Second in line after a servo's motor, this gear takes the drive from a 12-tooth pinion, shifted +0.25 module and turned with 0.85 mN m, and passes it on to a 40-tooth wheel, shifted +0.08, both of module 0.15. It turns at up to 15,600 rpm on a fixed 0.8 mm pin between two aluminium faces 4.3 mm apart; measured up from the lower face, the driving pinion stands 3.75 mm away at 0.05 to 1.05 mm, and the driven wheel 3.95 mm away on the other side at 0.85 to 1.45 mm. Above that wheel, on its axis, another one 6.38 mm across turns at 2.65 to 3.75 mm. The shop hobs nothing finer than module 0.3 and reams nothing under 2 mm; it must make 10,000 a year.

The centres give the teeth. On the motor's side, 2 × 3.75 / 0.15 − 12 = 38; on the other, 12 teeth with a shift of +0.25 module fill the 3.95 mm.

Teeth this fine can't be hobbed here, so wheel, pinion and bore are moulded as one in 16MnCr5, sintered, broached and case-hardened. The bore is 0.84 mm: its 0.04 mm of play covers the ±0.025 mm that hardening may leave.

The 38-tooth wheel is 0.5 mm thick and ends 0.2 mm below the driven wheel. The force on it is only 0.94 N.

Nothing else keeps the gear at its height, so a slim hub runs on up to the far face. At 4.2 mm long it has 0.05 mm of play at each end. It is 1.36 mm across, because the large wheel above passes 0.76 mm from the pin's axis, which leaves 0.08 mm.

The part in CadQuery (millimetres):

```python
"""Gear 1, with its axis on Z. Heights count from the servo's base: the lower face lies at DECK, 13.2, and the far face at CEILING, 17.5."""

import math
import cadquery as cq


class Stage:
    def __init__(self, module, pinion, wheel, centres, bottom, face):
        self.module, self.pinion, self.wheel = module, pinion, wheel
        self.centres, self.bottom, self.face = centres, bottom, face


HEIGHT = 18
DECK = 13.2
WALL = 0.5
MAIN_X, FIRST_X, MOTOR_X = 4.35, 8.3, 12.05
STAGES = [
    Stage(0.15, 12, 38, MOTOR_X - FIRST_X, 13.35, 0.5),
    Stage(0.15, 12, 40, FIRST_X - MAIN_X, 14.05, 0.6),
    Stage(0.15, 15, 43, MAIN_X, 14.9, 0.7),
    Stage(0.15, 17, 41, MAIN_X, 15.85, 1.1),
    Stage(0.2, 13, 30, MAIN_X, 17.2, 1.8),
]
PRESSURE_ANGLE, ADDENDUM, DEDENDUM, THINNING = 20, 1, 1.35, 0.01
SHIFT = 0.25  # of the pinions: no undercut, and tips about 0.4 module wide for hardening
END_PLAY, THRUST_HIGH = 0.05, 0.15
BORE_PLAY = 0.04
HUB_WALL, BORE_CHAMFER, WEB, RIM = 0.28, 0.06, 0.5, 0.4
STOCK = 0.02  # left a side on a moulded blank for broaching and grinding
FIRST_PIN_D = 0.8
CEILING = HEIGHT - WALL


def level(z):
    return cq.Workplane("XY", origin=(0, 0, z))


def polar(radius, degrees):
    return radius * math.cos(math.radians(degrees)), radius * math.sin(math.radians(degrees))


def wheel_top(stage):
    return stage.bottom + stage.face


def wheel_shift(stage):
    """The profile shift that makes up the stage's centre distance."""
    return stage.centres / stage.module - (stage.pinion + stage.wheel) / 2 - SHIFT


def running_bore(shaft_d):
    """The size of a gear's bore on that shaft, in whole hundredths."""
    return round(shaft_d + BORE_PLAY, 2)


def gear_outline(z, module, teeth, shift):
    """Involute teeth with round roots; the first stands on +X."""
    pressure = math.radians(PRESSURE_ANGLE)
    pitch_r = module * teeth / 2
    base_r, tip_r, root_r = pitch_r * math.cos(pressure), pitch_r + module * (ADDENDUM + shift), pitch_r - module * (DEDENDUM - shift)
    foot_r = root_r + module / 4
    flank_r = max(base_r, foot_r)
    thickness = module * (math.pi / 2 + 2 * shift * math.tan(pressure)) - THINNING

    def half(radius):
        roll = math.acos(min(base_r / radius, 1))
        return math.degrees(thickness / (2 * pitch_r) + math.tan(pressure) - pressure - math.tan(roll) + roll)

    middle_r, step = (flank_r + tip_r) / 2, 360 / teeth
    outline = level(z).moveTo(*polar(foot_r, -half(foot_r)))
    for at in (k * step for k in range(teeth)):
        if flank_r > foot_r:
            outline = outline.lineTo(*polar(flank_r, at - half(flank_r)))
        outline = (
            outline.threePointArc(polar(middle_r, at - half(middle_r)), polar(tip_r, at - half(tip_r)))
            .lineTo(*polar(tip_r, at + half(tip_r)))
            .threePointArc(polar(middle_r, at + half(middle_r)), polar(flank_r, at + half(flank_r)))
        )
        if flank_r > foot_r:
            outline = outline.lineTo(*polar(foot_r, at + half(foot_r)))
        outline = outline.threePointArc(polar(root_r, at + step / 2), polar(foot_r, at + step - half(foot_r)))
    return outline.close()


def gear_bore(d, foot, top, stock):
    """A running bore with a lead-in at each end."""
    mouth, bore = d / 2 + BORE_CHAMFER, d / 2 - stock
    return (
        cq.Workplane("XZ")
        .polyline([(0, foot), (mouth, foot), (bore, foot + mouth - bore), (bore, top - mouth + bore), (mouth, top), (0, top)])
        .close()
        .revolve(360, (0, 0, 0), (0, 1, 0))
    )


blank = False
number = 1
shaft_d = FIRST_PIN_D
foot = DECK + END_PLAY
top = CEILING - END_PLAY

driven, driving = STAGES[number - 1], STAGES[number]
hub_r = shaft_d / 2 + HUB_WALL
stock = STOCK if blank else 0
pinion_top = wheel_top(driving) + END_PLAY
if pinion_top > top - END_PLAY:  # the pinion's end is the thrust face
    pinion_top += stock
top += stock

gear = gear_outline(driven.bottom, driven.module, driven.wheel, wheel_shift(driven)).extrude(driven.face)
if driven.face > WEB + 2 * THRUST_HIGH:  # wide wheels are cored to an even web
    gear = gear.cut(
        level(driven.bottom)
        .circle(driven.module * (driven.wheel / 2 - DEDENDUM + wheel_shift(driven)) - RIM)
        .circle(hub_r + RIM)
        .extrude(driven.face - WEB)
    )
pinion = gear_outline(wheel_top(driven), driving.module, driving.pinion, SHIFT).extrude(pinion_top - wheel_top(driven))
hub = level(foot).circle(hub_r).extrude(top - foot)
gear = gear.union(pinion).union(hub).cut(gear_bore(running_bore(shaft_d), foot, top, stock))

result = gear
```
